We need the lower half of a quadcopter's arm clamp, 1,000 a year. Four arms, 3 mm thick, lie on top of it, and a deck plate with threads lies above them.

From the craft's centre, M2 screws pass up through this part at (±18.7, ±20.1) and (±10, ±11) mm. Their heads bear on its underside. The arms run outward at 39 degrees to the x axis.

The battery hangs below. Its 12 mm wide strap goes round this part at y = 0, through a 13 mm gap between the arm roots, and pulls down with up to 6 N. A rubber pad, 29 x 36 mm, is glued centrally underneath and needs a flat face; 4.5 mm holes in it clear the four inner screw heads.

Each arm also presses down on this part at its inner screw with about 20 N. Expect dry grass, dust and hard landings.

The part has to spread eight screw heads and carry a strap, all in one plane, so it is routed from 2 mm phenolic laminate. Its eight holes are 2.2 mm, clear for M2, because the threads are in the deck above.

Four lobes reach about 4 mm past the outer screws, to support the arms on the side where they leave the clamp. Between the lobes the sides draw in to a waist 34 mm wide. Its edges run straight for 17 mm, so the 12 mm strap lies flat; the arm roots, 0.5 mm off on either side, keep it from wandering fore or aft. Corners of 5 mm radius lead from waist to lobes without a sharp notch.

A 9 x 26 mm window in the middle saves about 0.6 g. It leaves 4.6 mm of laminate to the inner screw holes and enough flat face around it for the pad's adhesive.

The model, in build123d:

```python
"""Brace."""

from math import cos, radians, sin
from build123d import *

M2_CLEAR = 2.2
MOTOR_X, MOTOR_Y = 63, 56
CORNERS = [(-1, -1), (1, -1), (1, 1), (-1, 1)]
ARM_ANGLE = 39
OUTER_SCREW = -57  # along the arm
PLATE_T = 2
BRACE_WAIST_X, BRACE_WAIST_Y, BRACE_END_Y, BRACE_END_X = 17, 10.5, 24.3, 20.8
BRACE_LOBE = (-52.3, -4.4)  # along and across the arm
BRACE_WINDOW = (9, 26, 4)
VIDEO_Y = 21
VIDEO_PATTERN = 20


def on_arm(along, across=0):
    """x and y of a point of the arm at +x, +y, measured from its motor axis."""
    c, s = cos(radians(ARM_ANGLE)), sin(radians(ARM_ANGLE))
    return MOTOR_X + along * c - across * s, MOTOR_Y + along * s + across * c


def four(x, y):
    return [(a * x, b * y) for a, b in CORNERS]


def both_sides(half):
    return half + [(-x, y, r) for x, y, r in reversed(half)]


def rounded(corners):
    """A sketch through corners (x, y, radius)."""
    with BuildSketch(mode=Mode.PRIVATE) as outline:
        Polygon(*[(x, y) for x, y, _ in corners], align=None)
        for x, y, r in corners:
            if r:
                fillet(outline.vertices().sort_by_distance((x, y, 0))[0], r)
    return outline.sketch


INNER_SCREW = (VIDEO_PATTERN / 2, VIDEO_Y - VIDEO_PATTERN / 2)
ARM_SCREWS = four(*on_arm(OUTER_SCREW)) + four(*INNER_SCREW)
BRACE_QUARTER = [(BRACE_WAIST_X, BRACE_WAIST_Y, 5), (*on_arm(*BRACE_LOBE), 1.5), (BRACE_END_X, BRACE_END_Y, 2)]
BRACE_OUTLINE = both_sides([(x, -y, r) for x, y, r in reversed(BRACE_QUARTER)] + BRACE_QUARTER)

with BuildPart() as brace:
    with BuildSketch():
        add(rounded(BRACE_OUTLINE))
        RectangleRounded(*BRACE_WINDOW, mode=Mode.SUBTRACT)
    extrude(amount=PLATE_T)
    with Locations(*ARM_SCREWS):
        Hole(M2_CLEAR / 2)

result = brace.part
```
